- Job: hold two plates apart so that a 254 mm glass float is trapped between their openings, neither loose nor squeezed.
- The plates are 12.7 mm thick, with their inner faces 99.6 mm apart. Each has a round sink facing inward, 20.5 mm across and 1.5 mm deep, with a 6.6 mm hole through its centre.
- M6 screws come in from both sides and reach 16 to 19 mm past the floor of the sink.
- Four spacers share one float of 4.9 kg. Allow for a knock of 5 g on deck.
- Seawater to 11,000 m. The lander holds 24 spacers, and every 3.9 kg of weight in water costs it one more float.
- 120 a year.

Length is what matters here: 99.6 mm between the plates plus two sinks of 1.5 mm makes 102.6 mm. The sinks also locate the ends, so a plain rod is enough, and 20 mm of diameter drops in with 0.5 mm of play.

A 5 g knock is 4.9 x 9.81 x 5 = 240 N on four spacers, so strength doesn't choose the material. Weight in water does. In stainless steel, 24 rods of this size would weigh over 5 kg there, more than one float lifts. In acetal they weigh about 0.3 kg. Acetal also cuts a clean thread and hardly takes up water.

The rod is bought ground to its finished diameter, so the lathe only faces, chamfers, drills and taps the ends. Plain extruded rod won't do: it is sold oversize, at 20 mm often by more than the sinks' 0.5 mm of play. The M6 threads are 21 mm deep, beyond the longest screw's 19 mm.

The part in CadQuery (millimetres):

```python
"""Pod spacer."""

import cadquery as cq

THIN = 12.7
FRP_T = 6  # wall of the fibreglass channel that holds the two plates, with a shim between at each side
PITCH = {3: 0.5, 4: 0.7, 5: 0.8, 6: 1, 8: 1.25}
SHIM_T = 1.5
POD_CHANNEL_W = 140
POD_FACE_Y = POD_CHANNEL_W / 2 - FRP_T - SHIM_T
POD_INNER_Y = POD_FACE_Y - THIN
SPACER_D = 20
SPACER_SINK = 1.5
SPACER_THREAD = 21
SPACER_L = 2 * (POD_INNER_Y + SPACER_SINK)


def tapped(size, tap_depth):
    """What the drill and tap take away, down from the origin. The thread is drawn at its major diameter down to "tap_depth"."""
    pitch = PITCH[size]
    r = round(size - pitch + 0.01, 1) / 2
    depth = tap_depth + 3 * pitch
    point = 0.6 * r
    outline = [
        (0, 1),
        (size / 2, 1),
        (size / 2, -tap_depth),
        (r, -tap_depth),
        (r, -depth),
        (0, -depth - point),
    ]
    return cq.Workplane("XZ").polyline(outline).close().revolve(360, (0, 0), (0, 1))


hole = tapped(6, SPACER_THREAD).translate((0, 0, SPACER_L / 2))

spacer = (
    cq.Workplane("XY")
    .cylinder(SPACER_L, SPACER_D / 2)
    .edges("%CIRCLE")
    .chamfer(0.5)
    .cut(hole)
    .cut(hole.mirror("XY"))
)

result = spacer
```
